Users move a 0.8 kg charging dock by its top edge and should see and feel at once where to hold it. The part is an accent-coloured bar, fixed in a recess 64.3 × 10.3 mm and 1 mm deep in the dock's flat top. A finger scoop, 84 wide and 4 deep, begins 3.85 mm behind the recess. The bar may stand at most 5 mm above the top. It lives indoors, is wiped with household cleaners, and 80,000 are needed each year.

The bar is touched and looked at but carries little, so ABS moulded in its final colour is enough, and there is no paint to wear off. It measures 64 × 10, which leaves 0.15 all round for the adhesive and for tolerances.

It is 3 mm high: 1 mm sits in the recess, so the joint is hidden, and 2 mm stands out as an edge that fingers can find. From the scoop's floor to the bar's top is then 6 mm. Even if the dock's whole weight hung on it, 8 N over 640 mm² is 0.013 MPa, which any adhesive for ABS holds, so pins or snaps would add nothing. The sides lean in by 3° for the mould, and the top edges are rounded by 1.2 for the hand.

The part in FreeCAD (millimetres):

```python
"""Dock grip. z = 0 is the recess's floor, 1 mm below the dock's top; y counts rearward from the dock's front face, and x from its middle."""

import math

import FreeCAD as App
import Part
from FreeCAD import Vector

GRIP_HALF = 32
GRIP_Y = (13, 23)


def rect(x0, x1, y0, y1, radius, z):
    corners = (
        (x1 - radius, y0 + radius, -90),
        (x1 - radius, y1 - radius, 0),
        (x0 + radius, y1 - radius, 90),
        (x0 + radius, y0 + radius, 180),
    )
    arcs = []
    for x, y, start in corners:
        points = []
        for angle in (start, start + 45, start + 90):
            a = math.radians(angle)
            points.append(Vector(x + radius * math.cos(a), y + radius * math.sin(a), z))
        arcs.append(points)
    edges = []
    for i, points in enumerate(arcs):
        edges.append(Part.Arc(*points).toShape())
        edges.append(Part.makeLine(points[2], arcs[(i + 1) % 4][0]))
    return Part.Wire(edges)


def grip_plan(grow=0, z=0):
    return rect(-GRIP_HALF - grow, GRIP_HALF + grow, GRIP_Y[0] - grow, GRIP_Y[1] + grow, 2 + grow, z)


height = 3
taper = 3
inset = height * math.tan(math.radians(taper))

grip = Part.makeLoft([grip_plan(), grip_plan(-inset, height)], True, True)
top_edges = [e for e in grip.Edges if e.CenterOfMass.z > height - 0.001]
grip = grip.makeFillet(1.2, top_edges)

result = grip
Part.show(result)
```
